In the turning wrist of an artificial hand, this part presses a bronze bush flange upward so that friction holds the hand where it is put. The flange's face spans 38.8 to 42 mm across, in a 43 mm bore. Three spring stacks, 8 mm wide, push from below with 570 N in all, at 13.2 mm radius and bearings of 31.5°, 217° and 310°. Their other ends stand on a support 36.4 mm across, whose face lies 0.1 mm below this part. When the wearer leans on the palm, about 700 N comes on one side of the rim. The part must turn with the hand, which offers a 3 mm dowel at x 2.7, y -9.4 from the axis. Also passing through are a 14 mm connector on the axis, four 6.4 mm bosses at 13.5 mm radius (71°, 141°, 261°, 352°) and two M6 bodies at 14.9 mm (103°, 179°). The support has a notch for each M6 body, 6.4 mm wide and open at the rim. Space along the axis is short. 200 a year.

A flat disc does the whole job: 41 mm across, so that it covers most of the flange and stays clear of the 43 mm bore, and 2 mm thick. Under the 700 N it only overhangs its support by 2.3 mm, except at the two notches. There a strip 2.3 mm wide passes outside the 6.6 mm hole with nothing under it. Even with all 700 N on the strip's middle, and its ends held by the disc, that is 700 × 6.6 / 8 = 580 N mm, or about 380 MPa, and hard-rolled 301 yields above 900 MPa. So bending stays small.

I cut it by laser from hard-rolled 301 sheet. The sheet comes flat and hard enough to rub on bronze, and needs no heat treatment that could warp it. The holes for connector, bosses and M6 bodies have 0.4 to 1 mm of clearance on the diameter, which a laser holds easily.

The dowel's hole locates the plate and, together with the bosses, keys it to the hand. On the dowel alone the plate could swing; a boss 22 mm away, with 0.2 mm of room on each side, stops it after about half a degree. The dowel's hole is reamed to 3.05 mm in a jig, because a laser can't be relied on for 0.05 mm of clearance. The boss meets an edge left as cut, where the plate must still slide as the springs move. Greased bronze, at a friction of 0.1, drags the plate round with 57 N at 20 mm radius, so the boss takes 57 × 20 / 22 = 52 N. Even at 0.5 on the rough edge, that holds back only 26 N of the springs' 570 N.

The model, in FreeCAD:

```python
"""Pressure plate."""

import math
import FreeCAD as App
import Part
from FreeCAD import Vector

PRESSER_D = 41
PRESSER_T = 2
PRESSER_BORE = 15
RETAINER_BOSS_D = 6.4
RETAINER_BEARINGS = (71, 261, 352)
FOOT_DOWEL = (2.7, -9.4)
DOWEL_D = 3
RUNNING = 0.05
SWING_AT = (-10.5, 8.5)
DETENT_R = 9.3
DETENT_BEARINGS = (40, 242)
BALL_PLUNGER_D = 6  # thread, M


def polar(radius, angle, centre=(0, 0)):
    return centre[0] + radius * math.cos(math.radians(angle)), centre[1] + radius * math.sin(math.radians(angle))


def disc(at, d):
    return Part.makeCylinder(d / 2, PRESSER_T, Vector(at[0], at[1], 0))


DETENTS = [polar(DETENT_R, bearing, SWING_AT) for bearing in DETENT_BEARINGS]
RETAINER_SCREWS = [SWING_AT, *(polar(math.hypot(*SWING_AT), bearing) for bearing in RETAINER_BEARINGS)]  # centres of the four bosses
PRESSER_HOLES = [
    ((0, 0), PRESSER_BORE),
    *((at, RETAINER_BOSS_D + 0.4) for at in RETAINER_SCREWS),
    *((at, BALL_PLUNGER_D + 0.6) for at in DETENTS),
]
PRESSER_KEY = DOWEL_D + RUNNING

plate = disc((0, 0), PRESSER_D)
plate = plate.cut([disc(at, d) for at, d in (*PRESSER_HOLES, (FOOT_DOWEL, PRESSER_KEY))])

result = plate
Part.show(result)
```
